Design the arm that carries the moving end of a cable chain beside a sliding steel saddle. The datum is the upper edge of the saddle's side face.

- The side face is vertical, 25 mm high, and may be tapped.
- The chain's end piece stands level with the saddle's top. It is 40 mm wide and lies 36 to 60 mm out from the side face. Its two M4 threads open downward, 22 mm apart, 48 mm out.
- Five cables, 3 to 5.5 mm thick and 30 mm wide side by side, leave the chain toward the saddle. They must turn down between the end piece and the saddle.
- Load: 20 N from chain and cables, moving at 250 mm/s.
- 60 a year; oil mist.

One bend does the job: a vertical flange on the saddle and a level shelf under the chain. Laser-cut DC01 sheet, 3.04 mm thick and 50 mm wide, needs no tooling of its own.

The shelf reaches 63 mm out, just past the end piece. A window of 20 × 32 mm, 13 to 33 mm from the saddle, lets the five cables drop side by side. Its corners are rounded to 5 mm.

The window leaves two strips, together 18 mm wide. There, 20 N at 35 mm bends the sheet to about 25 N/mm², which is harmless.

The flange is 24 mm high, so it stays within the saddle's edge. Two M4 screws hold it, 34 mm apart and 15 mm below the top. The chain's end is screwed on from underneath through two 4.5 mm holes.

CAD program (CadQuery, mm):

```python
"""Chain bracket. Carries the deck chain's moving end beside the saddle; the cables drop through its window. Its top is z = 0; the saddle's side face is x = -175, the shelf reaches out from it toward -x, and the bracket's middle is y = 178."""

import cadquery as cq

STOUT = 3.04
CLEAR = {3: 3.4, 4: 4.5, 5: 5.5, 6: 6.6, 8: 9, 10: 11, 12: 13.5, 16: 17.5}
SADDLE_W = 350
CHAIN_END = 24
DECK_CHAIN_Y = 178
DECK_CHAIN_W = 40
DECK_CHAIN_XS = (-305, 40, -235)
CHAIN_BRACKET_W, CHAIN_BRACKET_PITCH, CHAIN_BRACKET_DROP = 50, 34, 15  # its screws, under the saddle's top
CHAIN_WINDOW_X, CHAIN_WINDOW = -198, (20, 32)

side = -SADDLE_W / 2
end = DECK_CHAIN_XS[2] - 3
bottom = -CHAIN_BRACKET_DROP - 9

bracket = (
    cq.Workplane("XZ", origin=(0, DECK_CHAIN_Y, 0))
    .polyline([
        (side, bottom),
        (side, 0),
        (end, 0),
        (end, -STOUT),
        (side - STOUT, -STOUT),
        (side - STOUT, bottom),
    ])
    .close()
    .extrude(CHAIN_BRACKET_W / 2, both=True)
)
bracket = bracket.edges(cq.selectors.NearestToPointSelector((side - STOUT, DECK_CHAIN_Y, -STOUT))).fillet(STOUT)
bracket = bracket.edges(cq.selectors.NearestToPointSelector((side, DECK_CHAIN_Y, 0))).fillet(2 * STOUT)

window = cq.Sketch().rect(*CHAIN_WINDOW).vertices().fillet(5)
bracket = (
    bracket
    .copyWorkplane(cq.Workplane("XY", origin=(CHAIN_WINDOW_X, DECK_CHAIN_Y, 0)))
    .placeSketch(window)
    .cutBlind(-STOUT)
)

# deck chain screws
bracket = (
    bracket
    .copyWorkplane(cq.Workplane("XY", origin=(DECK_CHAIN_XS[2] + CHAIN_END / 2, DECK_CHAIN_Y, 0)))
    .rarray(1, DECK_CHAIN_W - 18, 1, 2)
    .hole(CLEAR[4], STOUT)
)

# chain bracket screws
bracket = (
    bracket
    .copyWorkplane(cq.Workplane("YZ", origin=(side, DECK_CHAIN_Y, -CHAIN_BRACKET_DROP)))
    .rarray(CHAIN_BRACKET_PITCH, 1, 2, 1)
    .hole(CLEAR[4], STOUT)
)

result = bracket
```
